Two of these carry a rope pulley's ball bearing, 40 mm bore and 12 mm wide, on a fixed pin of 11.98 mm between fork cheeks 16.4 mm apart; a 2 mm spacer ring lies beside the bearing, whose inner ring is 47 mm across at its shoulder. The bearing must keep its internal play, and pulley, bearing and sleeves must go into the fork as one piece before the pin is pushed through. In a caught fall the pin bears 5.7 kN; 80 sleeves are needed a year.

A press fit would stretch the inner ring and take up the bearing's play. I therefore turn the shank to 39.97 mm and fill the 0.03 mm gap with retaining compound. That also holds the unit together while it is put into the fork.

One sleeve enters from each side. Each shank is 6.5 mm long, so the two don't touch inside the 14 mm of bearing and spacer, and the flanges always seat. A flange is 46 mm across, which keeps it on the inner ring, and 1.1 mm thick: 14 + 2 × 1.1 = 16.2 mm, which leaves 0.2 mm in the fork.

The bore is 12.02 mm for a sliding fit on the pin. With a 0.3 mm chamfer at each mouth, the two bores bear on 2 × (7.6 − 0.6) = 14 mm of it. The pressure there is 5,700 / (12 × 14) = 34 MPa, so 6061 will do. Each sleeve is turned and bored from bar in two chuckings.

The part in CadQuery (millimetres):

```python
"""Exit sleeve. Two are bonded into the exit pulley's bearing, so that it keeps its play and the pulley goes into the fork as one piece."""

import cadquery as cq

PULLEY_BEARING = (40, 62, 12)
PULLEY_COLLAR = 46
EXIT_PIN_D = 12
EXIT_FLANGE = 1.1
LEAD_IN = 0.3
BONDED = 0.03  # play of a seat that is filled with retaining compound

# the collar, then the seat in the bearing below it
sleeve = (
    cq.Workplane("XY")
    .circle(PULLEY_COLLAR / 2)
    .extrude(EXIT_FLANGE)
    .edges("%CIRCLE")
    .chamfer(LEAD_IN)
    .faces("<Z")
    .workplane()
    .circle((PULLEY_BEARING[0] - BONDED) / 2)
    .extrude(6.5)
    .faces("<Z")
    .edges()
    .chamfer(LEAD_IN)
)

# the bore for the pin, chamfered at both ends
sleeve = (
    sleeve.faces("<Z")
    .workplane()
    .hole(EXIT_PIN_D + 0.02)
    .edges("%CIRCLE")
    .edges(cq.selectors.RadiusNthSelector(0))
    .chamfer(LEAD_IN)
)

result = sleeve
```
